The outer part of a prosthetic thumb, from its last joint to the end. Origin on the joint axis: x along it, z out along the thumb, palm side −y.

It turns 60 degrees on a 3 mm pin, 18 mm long, between two ears 14.7 mm apart. The pin turns in the ears, so this part must hold it. The ears are rounded at 3.2 mm radius about the axis. In front of the axis, the face that carries them slopes away at 31 degrees; behind it that face is square, 0.1 mm short of the axis, and is the stop of the straight thumb. A spring on the pin, 6 mm across and 9.9 mm long, lays an 8 mm leg along this part, 2.6 mm behind the axis.

A doubled 0.5 mm tendon arrives 3.6 mm in front of the axis, pulls with up to 45 N and ends here. It must be possible to reset its length.

In a pinch the index finger lands near (13, 0, 63), on a face turned about 40 degrees from the palm side toward the thumb's end. Two rubber pads, 1.5 mm thick, 8 mm long and curved 60 degrees at 8.5 mm radius, are glued on, one of them there. A held object may load that spot sideways with 4.9 N. Make 30 a year.

The pinch point sets the form. The part is 72 mm long and curves sideways toward +x. At a crease 44 mm out it bends back by 21 degrees, and the pulp beyond slopes by nearly as much again, which turns the contact face to the index finger.

Two lugs, 14.1 mm over both, fit between the ears with the spring between them. The side load, 4.9 N × 63 mm over 12.3 mm, puts 25 N on each. At 1.8 mm thick that is under 5 MPa in PA12. The holes are reamed to 2.97 mm to grip the pin. The front face slopes 31 degrees, giving 62 for the 60 needed.

The tendon runs up a channel to a sunk seat on the thumb's side, 15.5 mm from the joint. There an M2 screw in an insert takes the pull, and its washer holds the length while the ends are knotted behind it. The seat is open, so a tendon can be retied at a new length. Both pads have seats.

Powder printing builds the curved channel in one piece, lying on its back with the layers along the thumb.

The model, in FreeCAD:

```python
"""Thumb tip."""

import math
import FreeCAD as App
import Part
from FreeCAD import Vector

PIN_TIGHT = 2.97
LUG_R, HINGE_PLAY = 3.2, 0.3  # the link beyond a joint has two lugs, with the spring between them and the other link's ears outside
LIP = 0.1  # half the seam on the back of a straight joint; its faces are the stop against bending backward
LEG_L, LEG_SLOT = 8, 1.5  # a spring's legs lie in a slot of each link, and press on its roof
COIL_GAP, COIL_PLAY = 0.03, 0.3  # between turns; a side, for the coil's growth as it is wound
CHANNEL_D, BELL_R, BELL_D = 1.5, 2.5, 5.2  # tendon channels, and the radius and rim of their bell mouths
BELL_FLAT = 2.1  # a mouth's flat back, in front of its joint's axis
TENDON_D = 0.5
CLAMP_AT, CLAMP_SINK, CLAMP_SEAT_D, CLAMP_EYE = 15.5, 2.4, 5.6, 3.8  # from the joint; the tendon comes up CLAMP_EYE before the screw
CLAMP_INSERT_D = 3
KNOT_AT = 3.6
KNOT_ROOM = 3.4
SPRING_WIRE, SPRING_COIL, SPRING_TURNS, SPRING_SITS = 0.8, 5.2, 11, 5
HINGE_LUG, HINGE_BEND = 1.8, 5
NOTCH_FAR = 31
THROAT = Vector(0, -3.6, 5.6)  # where the tendon's channel begins to flare toward the notch
THUMB_END_ROWS = [  # along the last phalanx: width, palm side and back as parts of the full size
    # its pulp is a broad slope, which faces the index finger's in a pinch
    (0, 0.92, 0.74, 0.89), (0.24, 0.95, 0.98, 0.78), (0.44, 0.93, 1, 0.7), (0.7, 0.82, 0.73, 0.62), (0.9, 0.62, 0.47, 0.52), (1, 0.4, 0.32, 0.38),
]
END_LONG, END_WIDE, END_DEEP, END_PULP = 28, 17.5, 16, 0.7  # from its crease on; pulp: where its pad lies
END_HOLE = (3, 1.5)  # across and deep
LINK_PAD_T, LINK_PAD_R, LINK_PAD_ARC, LINK_PAD_L = 1.5, 8.5, 60, 8
PROUD, GLUE = 0.4, 0.05  # how far a pad stands out of its seat; its bond line
FINGER_FULL = (2.3, 2.9)  # fullness of a digit's section on the palm side and on the back
TIP_ROWS = [(0, 1, 1, 1), (0.37, 0.98, 1, 0.98), (0.78, 0.95, 0.9, 0.93), (1, *THUMB_END_ROWS[0][1:])]  # up to a tip's crease, as for a last phalanx
TIP_ARC = 8  # a tip's fixed bend lies in this length before its crease
TIP_LONG, TIP_WIDE, TIP_DEEP, TIP_BACK, TIP_HOOK, TIP_BEND = 72, 19, 17, 6.2, 16, -21
CREASE = TIP_LONG - END_LONG
PLAY = 0.2
INSERT_L = 4

X, Y, Z = Vector(1, 0, 0), Vector(0, 1, 0), Vector(0, 0, 1)


def oval(x0, x1, y0, y1, front, back, mid, count=24):
    """A section from x0 to x1 and y0 to y1, widest at y = mid. front, back: 2 is an ellipse, 4 nearly square."""
    points = []
    for k in range(count):
        u, v = -math.sin(math.tau * k / count), math.cos(math.tau * k / count)
        full, depth = (back, y1 - mid) if v > 0 else (front, mid - y0)
        r = (abs(u) ** full + abs(v) ** full) ** (-1 / full)
        points.append(Vector((x0 + x1) / 2 + (x1 - x0) / 2 * r * u, mid + depth * r * v, 0))
    curve = Part.BSplineCurve()
    curve.interpolate(Points=points, PeriodicFlag=True, Parameters=[float(k) for k in range(count + 1)])
    return Part.Wire([curve.toShape()])


def even(rows, count, weight=1.0):
    """Rows at even steps, on curves that pass through the given ones and never overshoot them."""
    steps = [math.hypot(b[0] - a[0], weight * max(abs(v - u) for u, v in zip(a[1:5], b[1:5]))) for a, b in zip(rows, rows[1:])]
    rates = [[(v - u) / h for u, v in zip(a, b)] for a, b, h in zip(rows, rows[1:], steps)]
    slopes = [rates[0], *([2 * p * q / (p + q) if p * q > 0 else 0 for p, q in zip(a, b)] for a, b in zip(rates, rates[1:])), rates[-1]]
    out = []
    for i in range(count):
        s, k = i * sum(steps) / (count - 1), 0
        while k < len(steps) - 1 and s > steps[k]:
            s, k = s - steps[k], k + 1
        t, h = s / steps[k], steps[k]
        ends = zip(rows[k], rows[k + 1], slopes[k], slopes[k + 1])
        out.append([(1 + 2 * t) * (1 - t) ** 2 * a + t * (1 - t) ** 2 * h * p + t * t * (3 - 2 * t) * b + t * t * (t - 1) * h * q for a, b, p, q in ends])
    return out


def between(rows, part):
    """A row's values, on the straight line between the two rows about that place."""
    a, b = next(pair for pair in zip(rows, rows[1:]) if part <= pair[1][0])
    return [u + (v - u) * (part - a[0]) / (b[0] - a[0]) for u, v in zip(a[1:], b[1:])]


def coil_span():
    """From the middle of one leg to that of the other."""
    return (SPRING_WIRE + COIL_GAP) * (SPRING_TURNS + SPRING_SITS / 360)


def lane():
    """Half the room between a joint's lugs."""
    return (coil_span() + SPRING_WIRE) / 2 + COIL_PLAY


def lugs():
    """Half the width over a joint's lugs."""
    return lane() + HINGE_LUG


def pin_hole(across, start=-32, end=32):
    """Along a joint's axis."""
    return Part.makeCylinder(across / 2, end - start, Vector(start, 0, 0), X)


def notch_edge(slope, depth):
    """How far along the link a notch's face reaches, so far in front of the axis."""
    return LIP + depth * math.tan(math.radians(slope))


def notch(slope, far=24, wide=32):
    """What a joint takes off the link beyond it, which keeps two lugs:
    a seam on the back, half a V on the palm side, and room for the spring and for the other link's rounds."""
    corners = [(far, LIP), (0, LIP), (-far, notch_edge(slope, far)), (-far, -far), (far, -far)]
    inside, outside = lane(), lugs()
    outline = Part.makePolygon([Vector(-wide, y, z) for y, z in corners + corners[:1]])
    wedge = Part.Face(outline).extrude(Vector(2 * wide, 0, 0))
    wedge = wedge.cut(pin_hole(2 * LUG_R, -wide - 1, wide + 1))
    rooms = [(-wide, -outside), (-inside, inside), (outside, wide)]
    return wedge.multiFuse([pin_hole(2 * (LUG_R + HINGE_PLAY), start, end) for start, end in rooms]).removeSplitter()


def leg_slot():
    """The slot of a spring's leg, in the link beyond its joint."""
    corner = Vector(-lane(), (SPRING_COIL + SPRING_WIRE) / 2 - LEG_SLOT, 0)
    slot = Part.makeBox(2 * lane(), LEG_SLOT, LEG_L + 1, corner)
    return slot.rotated(Vector(), X, SPRING_SITS - HINGE_BEND)


def seat(point, outward):
    """A frame on a face, z pointing out of it."""
    z = Vector(outward).normalize()
    x = Y.cross(z).normalize()
    return App.Placement(point, App.Rotation(x, z.cross(x), z, "ZXY"))


def channel(a, long, before=BELL_R + 2):
    """A tendon channel, going up from a. As far as it runs on before that, it opens into a bell mouth."""
    middle = CHANNEL_D / 2 + BELL_R
    flare = math.acos((middle - BELL_D / 2) / BELL_R)
    bottom, corner = Vector(0, 0, -before), Vector(BELL_D / 2, 0, -before)
    rim = Vector(BELL_D / 2, 0, -BELL_R * math.sin(flare))
    halfway = Vector(middle - BELL_R * math.cos(flare / 2), 0, -BELL_R * math.sin(flare / 2))
    neck, side, top = Vector(CHANNEL_D / 2, 0, 0), Vector(CHANNEL_D / 2, 0, long), Vector(0, 0, long)
    profile = Part.Wire([
        Part.LineSegment(bottom, corner).toShape(),
        Part.LineSegment(corner, rim).toShape(),
        Part.Arc(rim, halfway, neck).toShape(),
        Part.LineSegment(neck, side).toShape(),
        Part.LineSegment(side, top).toShape(),
        Part.LineSegment(top, bottom).toShape(),
    ])
    return Part.Face(profile).revolve(Vector(), Z, 360).translated(a)


def flat_backed(hole):
    """A channel whose mouths are flat at the back, where no tendon lies, so that a wall stays under the spring's slot."""
    return hole.cut(Part.makeBox(32, 32, 32, Vector(-16, -BELL_FLAT, -16)))


def along_tip(s):
    """The frame of a fingertip's section, s from its joint, up to its crease; beyond that it runs straight."""
    start, radius = CREASE - TIP_ARC, TIP_ARC / math.radians(TIP_BEND)
    turn, curve = max(s - start, 0) / radius, TIP_HOOK / (CREASE * (TIP_LONG + END_LONG))
    y, z = TIP_BACK - TIP_DEEP / 2 - radius * (1 - math.cos(turn)), min(s, start) + radius * math.sin(turn)
    rotation = App.Rotation(X, math.degrees(turn)) * App.Rotation(Y, math.degrees(math.atan(2 * curve * s)))
    return App.Placement(Vector(curve * s**2, y, z), rotation)


def tip_section(full_wide, full_deep, wide, front, back, onward):
    """A section of a tip; its back grows rounder toward the end."""
    full = FINGER_FULL[1] + (FINGER_FULL[0] - FINGER_FULL[1]) * onward
    return oval(-wide * full_wide / 2, wide * full_wide / 2, -front * full_deep / 2, back * full_deep / 2, FINGER_FULL[0], full, 0)


def pad_frame(front, middle):
    """Where a pad lies, about that place along a link; front gives the middle of the palm side at a place."""
    a, b = (front(middle + side * LINK_PAD_L / 2) for side in (-1, 1))
    return seat((a + b) * 0.5, b - a) * App.Placement(Vector(0, LINK_PAD_R - PROUD, 0), App.Rotation())


def tip_pads():
    """One before the crease, and one on the pulp."""
    def front(s):
        return along_tip(s).multVec(Vector(0, -between(TIP_ROWS, s / CREASE)[1] * TIP_DEEP / 2, 0))

    def pulp(s):
        return Vector(0, -between(even(THUMB_END_ROWS, 30, 0.4), s / END_LONG)[1] * END_DEEP / 2, s)

    middle = (notch_edge(NOTCH_FAR, TIP_DEEP - TIP_BACK) + CREASE) / 2
    return pad_frame(front, middle), along_tip(CREASE) * pad_frame(pulp, END_PULP * END_LONG)


def clamp_seat():
    """The floor under a tendon's washer; its y points toward the joint."""
    wide = between(TIP_ROWS, CLAMP_AT / CREASE)[0]
    rotation = App.Rotation(Z, 90) * App.Rotation(X, -90)
    return along_tip(CLAMP_AT) * App.Placement(Vector(CLAMP_SINK - wide * TIP_WIDE / 2, 0, 0), rotation)


def link_pad(play, over):
    """The seat for a strip of rubber sheet, laid round a link's palm side."""
    inner = LINK_PAD_R - LINK_PAD_T - GLUE
    arc = LINK_PAD_ARC + 2 * math.degrees(play / inner)
    long = LINK_PAD_L + 2 * play
    pad = Part.makeCylinder(LINK_PAD_R + over, long, Vector(0, 0, -long / 2), Z, arc)
    pad = pad.cut(Part.makeCylinder(inner, long + 2, Vector(0, 0, -long / 2 - 1)))
    return pad.rotated(Vector(), Z, -90 - arc / 2)


last = along_tip(CREASE)
first = App.Placement(Vector(0, 0, -LUG_R - 0.5), App.Rotation()) * along_tip(0)
slices = [tip_section(TIP_WIDE, TIP_DEEP, *TIP_ROWS[0][1:], 0).transformed(first.toMatrix())]
for part, *form in even(TIP_ROWS, 9, 0.4):
    wide, deep = TIP_WIDE + (END_WIDE - TIP_WIDE) * part, TIP_DEEP + (END_DEEP - TIP_DEEP) * part
    slices.append(tip_section(wide, deep, *form, part / 2).transformed(along_tip(part * CREASE).toMatrix()))
for part, *form in even(THUMB_END_ROWS, 10, 0.4)[1:]:
    frame = last * App.Placement(Vector(0, 0, part * END_LONG), App.Rotation())
    slices.append(tip_section(END_WIDE, END_DEEP, *form, (1 + part) / 2).transformed(frame.toMatrix()))
link = Part.makeLoft(slices, True, False, False, 8)

end_hole = Part.makeCylinder(END_HOLE[0] / 2, END_HOLE[1] + 1, Vector(0, 0, END_LONG - END_HOLE[1]))
link = link.cut(end_hole.transformed(last.toMatrix()))
for tool in (notch(NOTCH_FAR), leg_slot(), pin_hole(PIN_TIGHT)):
    link = link.cut(tool)
for place in tip_pads():
    link = link.cut(link_pad(PLAY, 2).transformed(place.toMatrix()))

# Under the spring's slot, then up to the clamp.
clamp = clamp_seat()
link = link.cut(flat_backed(channel(THROAT, 1)))
start = THROAT + Z * 0.8
end = clamp.multVec(Vector(0, CLAMP_EYE, 0)) + clamp.Rotation.multVec(Z) * TENDON_D
chord = end - start
across = Vector(chord.x, chord.y, 0)
radius = chord.Length**2 / (2 * across.Length)
across.normalize()
rise = Part.Face(Part.Wire([Part.makeCircle(CHANNEL_D / 2 + 0.1, start, Z)]))
rise = rise.revolve(start + across * radius, Z.cross(across), math.degrees(2 * Z.getAngle(chord)))
link = link.cut(rise)

# the washer's seat, between the tendon's eye and the room for its knot
r = KNOT_ROOM / 2
a, b = Vector(r, -KNOT_AT, 0), Vector(r, CLAMP_EYE, 0)
c, d = Vector(-r, CLAMP_EYE, 0), Vector(-r, -KNOT_AT, 0)
slot = Part.Wire([
    Part.LineSegment(a, b).toShape(),
    Part.Arc(b, Vector(0, CLAMP_EYE + r, 0), c).toShape(),
    Part.LineSegment(c, d).toShape(),
    Part.Arc(d, Vector(0, -KNOT_AT - r, 0), a).toShape(),
])
washer = Part.makeCylinder(CLAMP_SEAT_D / 2, 2 * CLAMP_SINK)
washer = washer.fuse(Part.Face(slot).extrude(Vector(0, 0, 2 * CLAMP_SINK))).removeSplitter()
link = link.cut(washer.transformed(clamp.toMatrix()))
screw_hole = Part.makeCylinder(CLAMP_INSERT_D / 2, INSERT_L + 1, Vector(0, 0, -INSERT_L - 1))
link = link.cut(screw_hole.transformed(clamp.toMatrix()))

result = link.removeSplitter()
Part.show(result)
```
